This is the front half of the outer shell of a lobby robot, between the skirt and the sloping deck. Heights are from the floor; other sizes are from the centreline and the wheel axle.

- It starts 211 mm up and slips over the skirt's upright rim. There its outside is 300 mm to each side and 365 mm ahead. The rim fits it at the flanks only: at the nose the rim stands 72 mm behind the shell's outside, to leave room for a laser scanner, and the shell's foot hangs free. Rim and frame lean inward by 4°.
- It meets the rear half 30 mm ahead of the axle.
- Four M4 screws enter the frame 224 mm up, 70 and 170 mm ahead. The frame may be 2 mm out of place.
- The deck lies on it at a 23° slope, 572 mm high over the axle, and takes two M4 screws 221 mm out and 194 mm ahead. They pass through the shell into threaded inserts, in bosses 18 mm across that are bonded under it. Equipment below must be reachable with the deck off.
- Openings: a speaker grille 64 mm high and 300 to 358 wide, centred 336 mm up; a headlight on each corner, about 166 × 79 mm, facing 40° outward; ultrasonic sensors in 48 × 24 mm slots, 205 mm out and 245 mm up.
- 60 a year; tooling below €3,000.

At 60 a year and €3,000 for tooling, an injection mould is out. I vacuum form the shell in ABS with a 3 mm wall, then rout the openings and paint it.

The 4° lean that the skirt demands also releases the shell from its form. Vertical corners have a radius of 105 mm and the shoulder under the roof 20 mm, so the hot sheet isn't drawn thin over sharp edges.

The roof is cut away to a rim under the deck, which leaves the equipment open from above. Two tongues reach in from the rim to carry the deck's screws.

The frame's scatter decides the flank holes. They are 8 mm for M4 screws, which gives 2 mm of play each way; wide washers cover them. The seam edge stops half a millimetre short of its line, so that the two halves leave a 1 mm gap and never bind.

Grille, headlight and sensor openings lie on sloping or curved faces, so the router needs the shell held on several fixtures.

CAD program (CadQuery, mm):

```python
"""Body front."""

import math
import cadquery as cq

WALL = 3
SHELL_HOLE = 5
LEAN = 4  # of the body's walls, in degrees
BODY_Z, BODY_HALF, BODY_END, BODY_R = 211, 300, 365, 105
SHOULDER_R, SEAM_Y, SEAM_GAP = 20, -30, 1
ROOF_Z, ROOF_SLOPE, ROOF_TOP, ROOF_BLEND = 572, 23, 683, 60  # ROOF_Z: over the axle
DECK_HALVES, DECK_ENDS, DECK_R, DECK_LAP = (261, 243), (-333, 309), 76, 14  # front, rear
DECK_SCREW_X, DECK_SCREW_Y = 221, -194
BODY_SCREW_Z, BODY_SCREW_YS, BODY_SCREW_HOLE = 224, (-170, -70), 8  # the holes take up 2 of the frame's scatter each way
GRILLE_ZS = (304, 368)
GRILLE_HALVES = (150, 179)
LAMP_VIEW = 40  # the headlights look this far round the corner, in degrees
LAMP_WINDOW = [(-109, 305), (-104, 297), (-45, 297), (5, 303), (57, 319), (54, 376), (-20, 367), (-84, 365)]
SONAR_X = 205
SONAR_Z = 245
SONAR_SLOT = (48, 24)
SIDES = (-1, 1)


def tan(degrees):
    return math.tan(math.radians(degrees))


def cos(degrees):
    return math.cos(math.radians(degrees))


def sin(degrees):
    return math.sin(math.radians(degrees))


def outline(corners, r):
    """A polygon with rounded corners."""
    return cq.Sketch().polygon([*corners, corners[0]]).vertices().fillet(r)


def on_roof(x, y):
    """The place on the deck over x, y, with its z square to the slope."""
    z = ROOF_Z + y * tan(ROOF_SLOPE) + WALL / cos(ROOF_SLOPE)
    return cq.Workplane(cq.Plane((x, y, z), (1, 0, 0), (0, -sin(ROOF_SLOPE), cos(ROOF_SLOPE))))


def on_end(x, z):
    """The place on the body's nose, with its z outward and its y up the wall."""
    y = (z - BODY_Z) * tan(LEAN) - BODY_END
    return cq.Workplane(cq.Plane((x, y, z), (1, 0, 0), (0, -cos(LEAN), sin(LEAN))))


def on_side(way, y, z):
    x = way * (BODY_HALF - (z - BODY_Z) * tan(LEAN))
    return cq.Workplane(cq.Plane((x, y, z), (0, 1, 0), (way * cos(LEAN), 0, sin(LEAN))))


def lamp_view(side):
    return cq.Workplane(
        cq.Plane((0, 0, 0), (side * cos(LAMP_VIEW), sin(LAMP_VIEW), 0), (sin(LAMP_VIEW), -side * cos(LAMP_VIEW), 0))
    )


def grille_outline():
    (z0, z1), (low, high) = GRILLE_ZS, GRILLE_HALVES
    rise = (z1 - z0) / 2
    return [(-low, -rise), (low, -rise), (high, rise), (-high, rise)]


def roof_opening():
    """The body's opening under the deck, with a tab for each of the deck's screws"""
    wide, narrow = (half - DECK_LAP for half in DECK_HALVES)
    nose, tail = DECK_ENDS[0] + DECK_LAP, DECK_ENDS[1] - DECK_LAP
    tabs = (
        cq.Workplane("XY", origin=(0, 0, 400))
        .pushPoints([(s * (DECK_SCREW_X + 20), DECK_SCREW_Y) for s in SIDES])
        .slot2D(72, 32)
        .extrude(400)
    )
    return (
        cq.Workplane("XY", origin=(0, 0, 400))
        .polyline([(-wide, nose), (wide, nose), (narrow, tail), (-narrow, tail)])
        .close()
        .extrude(400)
        .edges("|Z")
        .edges("<Y")
        .fillet(DECK_R - DECK_LAP)
        .cut(tabs)
        .edges("|Z")
        .filter(lambda e: abs(e.Center().x) > DECK_SCREW_X + 10 and abs(e.Center().y - DECK_SCREW_Y) < 20)
        .fillet(5)
    )


def under_roof(depth):
    """All that lies deeper than depth under the body's sloping roof."""
    z, level_z = ROOF_Z - depth / cos(ROOF_SLOPE), ROOF_TOP - depth
    return (
        cq.Workplane("YZ")
        .polyline([
            (-450, 0),
            (450, 0),
            (450, level_z),
            ((level_z - z) / tan(ROOF_SLOPE), level_z),
            (-450, z - 450 * tan(ROOF_SLOPE)),
        ])
        .close()
        .extrude(400, both=True)
        .edges("|X")
        .edges(">Z")
        .edges("<Y")
        .fillet(ROOF_BLEND - depth)
    )


def body_walls(depth, foot=BODY_Z):
    """The body's leaning walls as a solid from the height foot up, depth under their skin."""
    inset = depth / cos(LEAN) + (foot - BODY_Z) * tan(LEAN)
    plan = cq.Sketch().rect(2 * (BODY_HALF - inset), 2 * (BODY_END - inset)).vertices().fillet(BODY_R - inset)
    return cq.Workplane("XY", origin=(0, 0, foot)).placeSketch(plan).extrude(ROOF_TOP + 20 - foot, taper=LEAN)


def body_form(depth, foot=BODY_Z):
    return (
        body_walls(depth, foot)
        .intersect(under_roof(depth))
        .faces()
        .filter(lambda f: f.normalAt().z > 0.5)
        .edges()
        .filter(lambda e: abs(e.Center().x) > 1 or abs(e.Center().y) > 300)
        .fillet(SHOULDER_R - depth)
    )


behind_seam = cq.Workplane("XZ", origin=(0, SEAM_Y - SEAM_GAP / 2, 0)).rect(1000, 2000).extrude(-500)

shell = body_form(0).cut(body_form(WALL, BODY_Z - 10)).cut(behind_seam).cut(roof_opening())
for s in SIDES:
    for y in BODY_SCREW_YS:
        shell = shell.cut(on_side(s, y, BODY_SCREW_Z).workplane(offset=1).circle(BODY_SCREW_HOLE / 2).extrude(-6))
    shell = shell.cut(on_roof(s * DECK_SCREW_X, DECK_SCREW_Y).circle(SHELL_HOLE / 2).extrude(-10))

shell = shell.cut(
    on_end(0, sum(GRILLE_ZS) / 2).workplane(offset=2).placeSketch(outline(grille_outline(), 3.5)).extrude(-8)
)
for s in SIDES:
    shell = shell.cut(
        lamp_view(s).workplane(offset=s * 300).placeSketch(outline(LAMP_WINDOW, 4.5)).extrude(s * 200)
    )
    shell = shell.cut(on_end(s * SONAR_X, SONAR_Z).workplane(offset=2).slot2D(*SONAR_SLOT).extrude(-12))

result = shell
```
